The user meters grain into a crusher by sliding this part by hand, from fully shut to fully open. Take the axis of the 30 mm inlet as datum, with x outward. The part slides along x against the roof of a channel, 52.6 mm wide and 2 mm deep, which starts at x = −23. A fixed shoulder screw of 5 mm stands at x = 30.5, 20.5 mm to one side; it must limit the travel both ways, and its spring presses a 10 mm washer against the part with 42 N. The base ends at x = 61, and the housing's wall stands just inside that edge. Normal pull is about 20 N, a rough user's 100 N. Dusty barns, 20,000 pieces a year.

A flat slide with a bent grip meets all of this in one stamping. I choose S355, 1.2 mm thick, zinc coated because paint would rub off.

At 52 mm wide it has 0.3 mm of play a side. Shut, its tip lies 17 mm behind the inlet's axis, 2 mm past the hole; a stroke of 32 mm brings it exactly to the hole's other edge.

The slot is 37 x 5.4 mm: stroke plus shoulder, so its ends are the stops. It runs beside the inlet and leaves a 2.8 mm land, so no grain falls through it.

The blade is 92 mm long, which leaves 12.8 mm between grip and base when shut. The grip is 16 mm high. With 100 N at its top edge the bend sees 100 x 15.4 / (52 x 1.2² / 6) = 123 MPa, about a third of the yield stress.

CAD program (build123d, mm):

```python
"""Gate. Its origin is on the underside, at the grip's outer face: 75 mm outside the inlet's axis when shut.

FEED_X, GATE_TIP and GATE_SCREW_AT count from the motor's axis, 66 mm inward of the inlet's.
"""

from build123d import *

FEED_X, INLET_D = 66, 30
GATE_W, GATE_T, GATE_L, GRIP_H, GATE_CORNER = 52, 1.2, 92, 16, 3
GATE_STROKE, GATE_SLOT = 32, 5.4
GATE_TIP = FEED_X + INLET_D / 2 - GATE_STROKE  # shut
GATE_SCREW_AT = (96.5, 20.5)
GATE_SHOULDER_D = 5


def bent_angle(length, width, height, t, corner):
    """A strip that lies along -x and is bent up at x = 0, with an inside radius of one thickness."""
    with BuildPart() as angle:
        with BuildSketch(Plane.XZ):
            with BuildLine():
                FilletPolyline((-length, t / 2), (-t / 2, t / 2), (-t / 2, height), radius=1.5 * t)
            trace(line_width=t)
        extrude(amount=width / 2, both=True)
        fillet(angle.edges().filter_by(Axis.Z).group_by(Axis.X)[0] + angle.edges().filter_by(Axis.X).group_by(Axis.Z)[-1], corner)
    return angle.part


with BuildPart() as gate:
    add(bent_angle(GATE_L, GATE_W, GRIP_H, GATE_T, GATE_CORNER))
    with BuildSketch():
        with Locations(Pos(*GATE_SCREW_AT) * Pos(-GATE_STROKE / 2 - GATE_TIP - GATE_L, 0)):
            SlotOverall(GATE_STROKE + GATE_SHOULDER_D, GATE_SLOT)  # its ends stop on the gate screw's shoulder
    extrude(amount=GATE_T, mode=Mode.SUBTRACT)

result = gate.part
```
